Needed: one ring that serves two places in a riveter's lever drive, four to a tool, 32,000 a year.

- In both places it sits on a screw shoulder 5.95 mm across, between two lever plates 14.5 mm apart.
- Place one: a 9 mm hole through an aluminium ear 13.6 mm thick, where the lever pivots.
- Place two: a slot 9 mm wide in a hardened steel block 14 mm thick. The lever presses the ring against one flank while it moves about 4 mm along it.
- Load across the axis: up to 7.4 kN in place one and 7 kN in place two.
- The lever turns about 55° each stroke; the life is 50,000 strokes.
- Grease at assembly; dust and damp in use.

In the slot the ring should roll, not rub, so it is free on both its screw and its seat. That takes a 6.1 mm bore on the 5.95 mm shoulder, and 8.9 mm outside in the 9 mm seats. The length of 14.3 mm leaves 0.1 mm to each lever plate.

The same ring lines the aluminium ear. It spreads the load to 7,400 / (8.9 × 13.6) = 61 MPa, where the bare screw would press with 91 MPa and wear the soft metal.

Against the flat flank the pressure reaches about 2,050 MPa, so the surface has to be hard. 16MnCr5, turned from bar and case hardened, gives that with a tough core under a wall only 1.4 mm thick. The outside is ground after hardening. Chamfers of 0.3 mm lead it into the ear.

The part in CadQuery (millimetres):

```python
"""Lever bush."""

import cadquery as cq

PLAY = 0.1  # between pieces that move on each other; the shoulders of the screws keep it
LEVER_GAP = 14.5
LEVER_HOLE = 6.1
BUSH_SEAT = 9  # the ears' holes and the crosshead's slots
BUSH_D, BUSH_L = BUSH_SEAT - PLAY, LEVER_GAP - 2 * PLAY
LAND = 0.3

bore = LEVER_HOLE
length = BUSH_L

ring = (
    cq.Workplane("XY")
    .circle(BUSH_D / 2)
    .extrude(length)
    .faces("<Z or >Z")
    .chamfer(LAND)
    .cut(cq.Workplane("XY").circle(bore / 2).extrude(length))
)

result = ring
```
